The thumb drive of a robot hand hangs in front of an upright wall, and a rib on each side holds up its front end. Measured forward from the wall's face and up from the deck, the rib is held by M2 screws through the wall at heights 11 and 35, and by an M2.5 screw through the deck, 5.25 forward. At 48 forward and 49 up, an M2 screw joins it to a strap that ties the front ends together. There it carries up to 65 N, up or down. On one side of the hand the drive's cable socket stands out right across the rib's place, from 20 to 31 forward and 30 to 35 up, with its plug and wires. The frame's top is 56 up. Make one part for both sides, 60 a year.

The cable socket rules out a solid gusset. I leave everything below 43 open and make the rib an inverted L: a post 10.5 wide against the wall and a beam 13 high along the top. The plug then stands about 10 mm clear of the post.

It is milled from 6061-T6, 5.5 thick, which leaves 1.75 mm beside an M2 thread in its edges. At the post the beam takes 65 x 37.5 N mm over 5.5 x 13² / 6 = 155 mm³, or 16 MPa. The post is worse off, since the wall screws' threads cut into it. If the wall gave no help, 65 x 43 N mm over about 72 mm³ would be 39 MPa, still far below yield.

All threads lie in the middle of the thickness, so the same rib serves left and right. The inner corner has a radius of 2.5, and the top front corner is bevelled by 3.5.

The part in FreeCAD (millimetres):

```python
"""Thumb rib. Lies flat: x forward from the wall, y up from the deck."""

import math

import FreeCAD as App
import Part
from FreeCAD import Vector

M2, M25 = 2, 2.5
PITCH = {M2: 0.4, M25: 0.45}
CHEEK_THREAD = 4.8
DECK_Z = 57
FRAME_Z = 113
BEAM_Z = 100
INSIDE_R = 2.5
RIB_T, RIB_L, RIB_POST, RIB_BEVEL, RIB_SCREWS_Z = 5.5, 48, 10.5, 3.5, (68, 92)
RAIL_SCREW_Z = 106


def bore(shape, points, out, d, depth):
    """Holes at points, on a face that looks toward out."""
    return shape.cut([Part.makeCylinder(d / 2, depth, Vector(*p), -Vector(*out)) for p in points])


def tapped(shape, points, out, m, depth):
    """A blind thread, drilled two pitches deeper."""
    shape = bore(shape, points, out, m - PITCH[m], depth + 2 * PITCH[m])
    return bore(shape, points, out, m, depth)


height, beam = FRAME_Z - DECK_Z, BEAM_Z - DECK_Z

# Post and beam, with a rounded inside corner
arc_start = Vector(RIB_POST, beam - INSIDE_R, 0)
arc_end = Vector(RIB_POST + INSIDE_R, beam, 0)
bend = INSIDE_R * (1 - math.sqrt(0.5))
arc_middle = Vector(RIB_POST + bend, beam - bend, 0)
outline = Part.makePolygon([
    arc_end,
    Vector(RIB_L, beam, 0),
    Vector(RIB_L, height - RIB_BEVEL, 0),
    Vector(RIB_L - RIB_BEVEL, height, 0),
    Vector(0, height, 0),
    Vector(0, 0, 0),
    Vector(RIB_POST, 0, 0),
    arc_start,
])
corner = Part.Arc(arc_start, arc_middle, arc_end).toShape()
side = Part.Face(Part.Wire(outline.Edges + [corner]))

rib = side.extrude(Vector(0, 0, RIB_T))
rib = tapped(rib, [(0, z - DECK_Z, RIB_T / 2) for z in RIB_SCREWS_Z], (-1, 0, 0), M2, CHEEK_THREAD)
rib = tapped(rib, [(RIB_L, RAIL_SCREW_Z - DECK_Z, RIB_T / 2)], (1, 0, 0), M2, CHEEK_THREAD)
rib = tapped(rib, [(RIB_POST / 2, 0, RIB_T / 2)], (0, -1, 0), M25, 5.8)

result = rib
Part.show(result)
```
